Site cables from 6 AWG to 350 kcmil (17.3 mm across the strands) must clamp to our transformer's terminals, at up to 208 A each.

Put the datum on the M10 bolt's axis at the terminal's face, with x toward the terminal's end. That bar is 30 mm wide and ends at x = 15. The bolt's washer is 23 mm across. A link covers the bar beyond x = -17.5. The cable arrives along x, and an M16 round-nosed screw, 30 mm long, presses it down at 30 N m. That torque must not turn the part on its bolt.

With the screw backed out clear of the cable's space, no metal may stand more than 56.5 mm off the face. Cables may pull with 500 N.

The same part also earths the cabinet: there it sits on 2 mm sheet with a 9 x 40 mm slot across x = 19.5. Total: 12,000 a year.

Everything but the holes is one constant profile, so at 12,000 a year an extrusion die pays. The L-shaped aluminium section is sawn into 30 mm slices, drilled, tapped and tinned.

The tang is 6 mm thick. Beside its 10.5 mm hole it has 19.5 x 6 = 117 mm², or 1.8 A/mm². It ends 14 mm behind the bolt, 3.5 mm short of the link. The block starts 16 mm in front, which clears the washer by 4.5 mm.

An 18 mm bore takes the largest cable, with 6 mm of wall each side. The block is 44 mm high, giving the screw 17 mm of thread above the bore. Backed out, the screw tops out at 56 mm.

A rib 8 mm wide and 3 mm deep stops the lug turning. It meets the terminal's end with 0.5 mm of play, and at its corners takes 30 / 0.015 = 2,000 N. On the cabinet it drops into the 9 mm slot.

CAD program (CadQuery, mm):

```python
"""Cable lug. A slice of an L profile: tang on z = 0 round its bolt, conductor bore along x, screw from above."""

import cadquery as cq

BAR_END = 15
LUG_W, LUG_H, LUG_L, LUG_TANG_T, LUG_R = 30, 44, 28, 6, 1
LUG_HOLE, LUG_TOE, LUG_NECK = 10.5, 14, 16  # lug M10
LUG_RIB, LUG_RIB_PLAY = (8, 3), 0.5  # meets the terminal's end, or drops into a slot of the base, so that the lug can't turn
LUG_RIB_X = BAR_END + LUG_RIB_PLAY + LUG_RIB[0] / 2
LUG_BORE = 18
LUG_SCREW_D = 16
LUG_BORE_Z, LUG_LEAD_IN = 17, 1

end = LUG_NECK + LUG_L
profile = [(-LUG_TOE, 0), (end, 0), (end, LUG_H), (LUG_NECK, LUG_H), (LUG_NECK, LUG_TANG_T), (-LUG_TOE, LUG_TANG_T)]
rib = (
    cq.Workplane("XY")
    .box(LUG_RIB[0], LUG_W, 2 * LUG_RIB[1])
    .edges("|Y")
    .fillet(LUG_R / 2)
    .translate((LUG_RIB_X, 0, 0))
)
lug = (
    cq.Workplane("XZ")
    .polyline(profile)
    .close()
    .extrude(LUG_W / 2, both=True)
    .edges("|Y")
    .fillet(LUG_R)
    .union(rib)
    .cut(cq.Workplane("XY").circle(LUG_HOLE / 2).extrude(LUG_TANG_T))
)
lug = (
    lug.faces(">X")
    .workplane(origin=(end, 0, LUG_BORE_Z))
    .cskHole(LUG_BORE, LUG_BORE + 2 * LUG_LEAD_IN, 90, depth=LUG_L)
)
lug = (
    lug.faces(">Z")
    .workplane(origin=(LUG_NECK + LUG_L / 2, 0, LUG_H))
    .cskHole(LUG_SCREW_D, LUG_SCREW_D + 2 * LUG_LEAD_IN, 90, depth=LUG_H - LUG_BORE_Z)
)

result = lug
```
